- Slides into a lip seal near the end of an air cylinder's out-stroke and traps air to slow the piston.
- Datum: the plug's clamped face on the piston; forward is positive.
- Rod: 13.96 stub, relieved to 13.4 just before a shoulder at 5, then 19.96 onward. The corner at the shoulder is rounded, R1.5, and is 16.4 across at the shoulder's face. Shoulder and piston clamp the plug with about 10 kN.
- A rubber bumper with a 20 mm hole lies at 0 to 3 and must be held on the piston.
- Seal: for a 22 mm plug. At full stroke its lips stand at about 5; cushioning should cover the last 18.
- At full stroke the rod's bush begins at 29, and the pocket round the plug is 23.2.
- Dry air, 10 bar.
- 5,000 a year.

The rod is 20 and the seal 22, so most of this plug is a sleeve with a 1 mm wall over the full rod. Only its foot, 5 long and bored to 14, reaches down to the shoulder and takes the clamping. The sleeve itself carries no clamp load.

Cushioning over 18 from lips at 5 needs a full 22 up to about 23.5. A lead of 2.5 follows, down to 20.6, so the tip does not catch the seal. That makes 26, and leaves 3 before the bush.

Over the first 3 the outside is 20, where the foot is thick. The bumper sits on this neck, and the step up to 22 traps it.

I turn it from 6061 with both bores in one chucking. It is anodised, because the seal rubs on it dry at every stroke.

The part in build123d (millimetres):

```python
"""Cushion plug."""

from build123d import *

ROD_D = 20
LEAD = 0.5  # lead-in chamfers
BUMPER_T = 3
PLUG_D, PLUG_L, PLUG_NECK = 22, 26, 20  # the plug cushions over the last 18.5
PLUG_TIP, PLUG_LEAD = 20.6, 2.5
PLUG_FOOT, PLUG_FOOT_CHAMFER = 5, 1.4  # the plug is a sleeve on the full rod; its foot is clamped to the shoulder, and the chamfer clears the rod's rounded corner
STUB_D = 14


def half_section(*points, rounds=()):
    """Half of a round piece's section, from (diameter, z) corners; rounds: (corner's index, radius)."""
    with BuildSketch(Plane.XZ) as half:
        Polygon(*[(d / 2, z) for d, z in points], align=None)
        for index, radius in rounds:
            d, z = points[index]
            fillet(half.vertices().sort_by_distance((d / 2, z, 0))[0], radius)
    return half.sketch


PLUG_OUTSIDE = [(PLUG_NECK, 0), (PLUG_NECK, BUMPER_T), (PLUG_D, BUMPER_T), (PLUG_D, PLUG_L - PLUG_LEAD), (PLUG_TIP, PLUG_L)]
PLUG_INSIDE = [(ROD_D, PLUG_L), (ROD_D, PLUG_FOOT), (STUB_D + 2 * PLUG_FOOT_CHAMFER, PLUG_FOOT), (STUB_D, PLUG_FOOT - PLUG_FOOT_CHAMFER), (STUB_D, LEAD), (STUB_D + 2 * LEAD, 0)]

with BuildPart() as plug:
    revolve(half_section(*PLUG_OUTSIDE, *PLUG_INSIDE), Axis.Z)

result = plug.part
```
